This piece bridges two frame posts above a sprung drive wheel. It holds the M8 screw that loads the wheel's spring, and the M6 stud of a rubber buffer, 20 mm across, that ends the wheel's upward travel.

Datum is the buffer's axis. The posts are 25 mm square; their facing sides lie 82.5 mm ahead and 122.5 mm behind, and they stand from 11 to 36 mm inboard. The spring's axis is 70 mm behind and 4 mm inboard. The wheel's inner face runs 14 mm outboard and must stay clear.

At full travel the spring pushes up with 650 N. If a hump lifts the laden cart on its drive wheels, the buffer adds 1,100 N. The piece is welded in and painted with the frame. We build 300 a year.

Everything this piece holds lies in one plane, so it is a flat plate: 8 mm S235, laser-cut and tapped M8 and M6. The thickness gives the spring's screw a full 8 mm of thread.

It fills the 205 mm between the posts. Across, it runs from their inboard side to 10 mm past the buffer's axis, 46 mm in all. That backs the whole buffer and leaves 4 mm to the wheel. The two outboard corners are rounded 10 mm.

With the ends taken as hinged, both loads together bend it most at the buffer: 824 N x 82.5 mm = 68 N m. Through the M6 hole the section is 40 x 8² / 6 = 427 mm³, so the stress is about 160 MPa, below the 235 MPa yield. The loads lie outboard of the posts, and that twist adds only about 20 MPa of shear. The welded ends lower the bending stress further.

CAD program (build123d, mm):

```python
"""Drive bar. Ties pivot post to drive post, and holds the spring's screw and the buffer that ends the drive wheel's way up. The origin lies on the buffer."""

from build123d import *

TUBE = 25
RAIL_X = 187.5
DRIVE_POST_Y = 95
FRAME_INSIDE = RAIL_X - TUBE / 2
ARM_X = 207
PIVOT_Y = -135
ARM_T = 8
BUFFER = (20, 20)
BUFFER_X = ARM_X + ARM_T / 2
DRIVE_BAR_T = 8
DRIVE_BAR_ROUND = 10
SPRING_Y = -70
PRELOAD_SCREW = (8, 40)

with BuildPart() as bar:
    with BuildSketch() as outline:
        with Locations((FRAME_INSIDE - BUFFER_X, PIVOT_Y + TUBE / 2)):
            Rectangle(BUFFER_X + BUFFER[0] / 2 - FRAME_INSIDE, DRIVE_POST_Y - PIVOT_Y - TUBE, align=Align.MIN)
        fillet(outline.vertices().group_by(Axis.X)[-1], DRIVE_BAR_ROUND)
        Circle(6 / 2, mode=Mode.SUBTRACT)  # M6
        with Locations((ARM_X - BUFFER_X, SPRING_Y)):
            Circle(PRELOAD_SCREW[0] / 2, mode=Mode.SUBTRACT)  # M8
    extrude(amount=DRIVE_BAR_T / 2, both=True)

result = bar.part
```
